- Holds a small air cylinder upright beside a screwdriver.
- Datum: the centre of an 8 mm thick, 44 mm wide upright plate, on its top edge; X to the right, Y forward from mid-thickness.
- M4 threads in that edge at X = 5 and 16.
- Cylinder axis at X = 33, Y = 23. Its M16 x 1.5 nose is 17 mm long and points down; the nut is 6 mm thick, 22 mm across flats.
- The cylinder pushes up on the bracket with 67 N at 6 bar.
- The screwdriver, 31 mm in diameter, slides up and down at X = 0, Y = 38 and must not be touched.
- Yearly need: 1,000.

The cylinder hangs out to the side and front of the plate, with the screwdriver in the corner between. So the bracket is stepped: a broad root on the plate's edge, and an arm 24 mm wide that goes forward to the cylinder. The arm's inner side is at X = 21, which clears the driver by 5.5 mm. The inside corner is rounded 6 mm.

It is a flat profile with three holes, milled from 6061 bar 6 mm thick. The nose passes through a 16.5 mm hole, and with bracket and nut it still has 5 mm to spare.

The arm is weakest across its inside corner, where it is 11 mm wide. There the push bends it with 67 x 21 = 1,410 N mm, about 21 MPa. The screws see more: prying over the plate's back edge loads them with 67 x 27 / 4 = 450 N in all, well within two M4.

The model, in CadQuery:

```python
"""Cylinder bracket. The brief's datum lies at (0, -37, 36) here; forward is -Y and up is +Z."""

import cadquery as cq

CLEAR = {2: 2.4, 2.5: 2.9, 3: 3.4, 4: 4.5, 5: 5.5, 6: 6.6}
PLATE_HALF = 22
PLATE_Y = -33
PLATE_THICK = 8
PLATE_TOP = 36
PLATE_FRONT = PLATE_Y - PLATE_THICK
CYLINDER_AT, BRACKET_THICK, BRACKET_HALF, BRACKET_SCREWS = (33, -60), 6, 12, (5, 16)
NOSE_THREAD = 16

PLATE_MID = PLATE_Y - PLATE_THICK / 2

(x, y), half = CYLINDER_AT, BRACKET_HALF
inner_corner = (x - half, PLATE_FRONT - 2)

result = (
    cq.Workplane("XY", origin=(0, 0, PLATE_TOP))
    .polyline([
        (0, PLATE_Y),
        (0, PLATE_FRONT - 2),
        inner_corner,
        (x - half, y - half),
        (x + half, y - half),
        (x + half, y + 10),
        (PLATE_HALF, PLATE_Y),
    ])
    .close()
    .extrude(BRACKET_THICK)
    .faces("<Y").edges("|Z").chamfer(2)
    .edges(cq.selectors.NearestToPointSelector((*inner_corner, PLATE_TOP + BRACKET_THICK / 2)))
    .fillet(6)
    .faces(">Z").workplane(origin=(0, 0, 0))
    .pushPoints([CYLINDER_AT])
    .hole(NOSE_THREAD + 0.5)
    .pushPoints([(screw_x, PLATE_MID) for screw_x in BRACKET_SCREWS])
    .hole(CLEAR[4])
)
```
